A hand parts washer holds 40 L of water-based cleaner, fouled with oil and fuel, in one open tub. Datum: centre of the floor's underside; x right, y rear, z up.

- Make 20,000 a year.
- A 672 x 440 mm stand carries the floor.
- The long walls, unpierced, carry a 487 x 476 mm work shelf with 200 N on it. Its deck's top is at z 144, 120 mm below the tub's edge.
- Drain boss: 18 mm pilot at x 235, y 0.
- Right wall: flat at y 28 to 172, z 167 to 237 for pump and switch box. A 24 mm lead hole at y 114, z 194; studs with 5.5 mm feet at y 64 and 136, z 202.
- The rear edge seats a 623 mm hinge leaf at y 249 to 268.
- The lid stay pulls the rear wall with 307 N, spread over 72 mm.
- The lid, 780 x 544 mm inside, drops over the edge.

The tub must hold fluid and carry the shelf without holes. Folding it would leave four 264 mm corner seams, over 1 m of tight weld, so I draw it in two steps. The sheet is 1 mm steel of the DC01 family, in its deep-drawing grade DC04.

The body is 718 x 482 x 264 mm with 55 mm corners. Its plan is 0.34 m², so 40 L stands about 118 mm deep.

A bead pressed 9 mm into each long wall makes a ledge, and the shelf overlaps it by 7 mm. The sheet across a bead grows from 40.5 to 46 mm, a 14 % stretch against DC04's 38 % at break.

The edge turns out 24 mm and down 10 mm. This stiffens it, seats the hinge and leaves 7 mm inside the lid. The end walls' raised panels stop at z 155, below the switch box. Powder coating follows welding.

The model, in FreeCAD:

```python
"""Tub."""

import math

import FreeCAD as App
import Part
from FreeCAD import Vector

STAND_H = 575
TUB_L, TUB_W, TUB_H, TUB_R, TUB_T = 718, 482, 264, 55, 1
RIM_W = 24
RIM_LIP = 10
TUB_WALL = [(-25, TUB_T / 2), (-TUB_T / 2, TUB_T / 2, 19), (-TUB_T / 2, TUB_H - TUB_T / 2, 6),
            (RIM_W - TUB_T / 2, TUB_H - TUB_T / 2, 3), (RIM_W - TUB_T / 2, TUB_H - RIM_LIP)]
BEAD_L, BEAD_W, BEAD_FLAT, BEAD_R, BEAD_SLOPE, BEAD_DEPTH, BEAD_Z = 494, 42, 3, 16, 50, 9, 129  # it stretches the wall by 14 %
BEAD_CREST = (BEAD_FLAT - BEAD_W) / 2 + (BEAD_R + TUB_T / 2) * math.tan(math.radians(BEAD_SLOPE / 2))
BEAD_WALL = [(1 - BEAD_W / 2, -BEAD_DEPTH - TUB_T / 2), (BEAD_CREST, -BEAD_DEPTH - TUB_T / 2, BEAD_R),
             (BEAD_CREST + BEAD_DEPTH / math.tan(math.radians(BEAD_SLOPE)), -TUB_T / 2, 7), (1, -TUB_T / 2)]
PANEL_L, PANEL_W, PANEL_R, PANEL_H, PANEL_Z = 304, 96, 12, 3, 104
DRAIN_AT = (235, 0)
PILOT_D = 18
UNIT_Y = 100
BOX_Z = 777
UNIT_STUDS = [(-36, 0), (36, 0)]
STUD_HOLE = 6.2
WINDOW_D = 24
LEAD_GLAND = (-14, -8)


def rounded_rectangle(length, width, radius, z=0):
    """A centred rectangular wire with round corners, at height z."""
    x, y, r = length / 2, width / 2, radius
    i = r * (1 - math.sqrt(0.5))
    points = [Vector(px, py, z) for px, py in (
        (x, r - y), (x, y - r), (x - i, y - i),
        (x - r, y), (r - x, y), (i - x, y - i),
        (-x, y - r), (-x, r - y), (i - x, i - y),
        (r - x, -y), (x - r, -y), (x - i, i - y))]
    edges = []
    for k in range(0, 12, 3):
        edges.append(Part.LineSegment(points[k], points[k + 1]).toShape())
        edges.append(Part.Arc(points[k + 1], points[k + 2], points[(k + 3) % 12]).toShape())
    return Part.Wire(edges)


def bent(middle, t):
    """The section of a sheet whose middle line runs through (x, z, inside radius)."""
    points = [Vector(p[0], 0, p[1]) for p in middle]
    directions = [(b - a).normalize() for a, b in zip(points, points[1:])]
    normals = [Vector(-d.z, 0, d.x) for d in directions]
    sides, starts, ends = [], [], []
    for offset in (t / 2, -t / 2):
        edges = []
        start = points[0] + normals[0] * offset
        starts.append(start)
        for k in range(1, len(points) - 1):
            corner, radius = points[k], middle[k][2] + t / 2
            d1, d2, n1, n2 = directions[k - 1], directions[k], normals[k - 1], normals[k]
            turn = 1 if n1.dot(d2) > 0 else -1
            tangent = radius * math.tan(d1.getAngle(d2) / 2)
            centre = corner - d1 * tangent + n1 * (turn * radius)
            outward = (corner - centre).normalize()
            a = corner - d1 * tangent + n1 * offset
            m = centre + outward * (radius - turn * offset)
            b = corner + d2 * tangent + n2 * offset
            edges.append(Part.LineSegment(start, a).toShape())
            edges.append(Part.Arc(a, m, b).toShape())
            start = b
        end = points[-1] + normals[-1] * offset
        edges.append(Part.LineSegment(start, end).toShape())
        ends.append(end)
        sides.append(edges)
    return Part.Wire(sides[0] + [Part.LineSegment(ends[0], ends[1]).toShape()]
                     + sides[1][::-1] + [Part.LineSegment(starts[1], starts[0]).toShape()])


def drawn(length, width, radius, wall, t):
    """A drawn pan. The wall's middle line is given as (outward from the plan, height, inside radius)."""
    inset, level = wall[0]
    path = rounded_rectangle(length, width, radius)
    section = bent(wall, t).translated(Vector(length / 2, 0, 0))
    side = path.makePipeShell([section], True, False)
    floor = Part.Face(rounded_rectangle(length + 2 * inset, width + 2 * inset, radius + inset, level - t / 2))
    return side.fuse(floor.extrude(Vector(0, 0, t))).removeSplitter()


def emboss(length, width, radius, height):
    """A raised form with 45 degree walls, by the sizes of its top."""
    base = rounded_rectangle(length + 2 * height, width + 2 * height, radius + height)
    top = rounded_rectangle(length, width, radius, height)
    return Part.makeLoft([base, top], True, True)


TUB_HOLES = [(d, UNIT_Y - x, BOX_Z - STAND_H + y) for d, places in ((WINDOW_D, [LEAD_GLAND]), (STUD_HOLE, UNIT_STUDS)) for x, y in places]


def make_tub_shell():
    shell = drawn(TUB_L, TUB_W, TUB_R, TUB_WALL, TUB_T)
    shell = shell.cut(Part.makeCylinder(PILOT_D / 2 + 0.1, TUB_T, Vector(*DRAIN_AT, 0)))
    for d, y, z in TUB_HOLES:
        shell = shell.cut(Part.makeCylinder(d / 2, 4, Vector(TUB_L / 2, y, z), Vector(-1, 0, 0)))
    return shell


plan = BEAD_L, BEAD_W, BEAD_W / 2 - 0.5
tub = make_tub_shell()
for side in (1, -1):
    # The long beads are the ledges of the work shelf
    wall = App.Placement(Vector(0, side * TUB_W / 2, BEAD_Z),
                         App.Rotation(Vector(1, 0, 0), Vector(0, 0, -side), Vector(0, side, 0))).toMatrix()
    opening = Part.Face(rounded_rectangle(*plan)).extrude(Vector(0, 0, -TUB_T))
    tub = tub.cut(opening.transformed(wall))
    tub = tub.fuse(drawn(*plan, BEAD_WALL, TUB_T).transformed(wall)).removeSplitter()
    end = App.Placement(Vector(side * TUB_L / 2, 0, PANEL_Z),
                        App.Rotation(Vector(0, 1, 0), Vector(0, 0, side), Vector(side, 0, 0))).toMatrix()
    panel = emboss(PANEL_L, PANEL_W, PANEL_R, PANEL_H).transformed(end)
    tub = tub.fuse(panel).removeSplitter()
    tub = tub.cut(panel.translated(Vector(-side * TUB_T, 0, 0))).removeSplitter()

result = tub
Part.show(result)
```
